Drawers full of bottles need a cross wall that the user can move or lift out without tools.

The drawer bin is 486.2 wide inside and 244.2 deep from its floor's top face to its rim. Measure from that face and the centreline.

- The side walls, 0.8 thick with an outward rim 11 wide, have notches 2.4 wide, open at the top, down to 224.2. They come in three pairs.
- The floor has matching slots 20 x 2.4 at ±150.
- Outside the bin, the cabinet wall is 13.1 from the bin's side.
- Nothing may stand above the rim.
- When the drawer stops hard, bottles push with up to 100 N, spread over the face.
- Food, cold, damp and bare hands; 6,000 a year.

I use one sheet of stainless 304, 1 mm thick, laser cut and folded. In a 2.4 mm notch it has 0.7 mm of play on each side, so it drops in easily and does not lean much.

The top edge is the weak line, held only at its ends. I fold it over into a 13.5 mm flange. If half of the push reaches that edge, the moment is 50 × 487 / 8 = 3.0 N m. The flange alone, about 33 mm³, then sees some 92 MPa. Its edge is hemmed, because this is where hands take hold. It ends flush with the bin's rim.

Lugs 14 mm high pass through the notches and stand 7 mm outside the bin, well short of the cabinet wall. They sit 1 mm above the notch bottoms, so the divider rests on the floor and does not rock. Two 16 mm tabs reach 4 mm down through the floor slots and hold the foot. The panel leaves 1.2 mm at each side wall.

The part in FreeCAD (millimetres):

```python
"""Divider."""

import math

import FreeCAD as App
import Part
from FreeCAD import Vector

WIDTH = 606
HALF = WIDTH / 2
SHEET = 0.8
STOUT = 1
WALL = 46
INSIDE = HALF - WALL
SLIDE_T = 13.1
BIN_X = INSIDE - SLIDE_T
BIN_H = 245
NOTCH_H = 20
TAB_X = 150
TAB_W = 16

w, top = BIN_X - 2, BIN_H - SHEET
bend = STOUT / 2 + STOUT
hem = 14 - 2 * STOUT


def point(y, z):
    return Vector(-w, y, z)


def line(a, b):
    return Part.LineSegment(point(*a), point(*b)).toShape()


def arc(a, b, c):
    return Part.Arc(point(*a), point(*b), point(*c)).toShape()


def plate(x, z, length, height):
    box = Part.makeBox(
        length, STOUT, height, Vector(x - length / 2, -STOUT / 2, z - height / 2)
    )
    corners = [
        e for e in box.Edges if abs(e.tangentAt(e.FirstParameter).y) > 0.99
    ]
    return box.makeFillet(2, corners)


mid = top - 2 * STOUT
c45 = math.sqrt(0.5)
outer = 2 * STOUT * c45
inner = STOUT * c45

profile = Part.Wire([
    line((-STOUT / 2, 0), (-STOUT / 2, mid)),
    arc((-STOUT / 2, mid), (bend - outer, mid + outer), (bend, top)),
    line((bend, top), (hem, top)),
    arc((hem, top), (hem + 2 * STOUT, mid), (hem, top - 4 * STOUT)),
    line((hem, top - 4 * STOUT), (hem - 4 * STOUT, top - 4 * STOUT)),
    line((hem - 4 * STOUT, top - 4 * STOUT), (hem - 4 * STOUT, top - 3 * STOUT)),
    line((hem - 4 * STOUT, top - 3 * STOUT), (hem, top - 3 * STOUT)),
    arc((hem, top - 3 * STOUT), (hem + STOUT, mid), (hem, top - STOUT)),
    line((hem, top - STOUT), (bend, top - STOUT)),
    arc((bend, top - STOUT), (bend - inner, mid + inner), (STOUT / 2, mid)),
    line((STOUT / 2, mid), (STOUT / 2, 0)),
    line((STOUT / 2, 0), (-STOUT / 2, 0)),
])
sheet = Part.Face(profile).extrude(Vector(2 * w, 0, 0))

ears = plate(0, top - NOTCH_H + 1 + (NOTCH_H - 6) / 2, 2 * (BIN_X + 7), NOTCH_H - 6)

tabs = [plate(x, 0, TAB_W, 8) for x in (-TAB_X, TAB_X)]

divider = sheet.multiFuse([ears] + tabs).removeSplitter()

result = divider
Part.show(result)
```
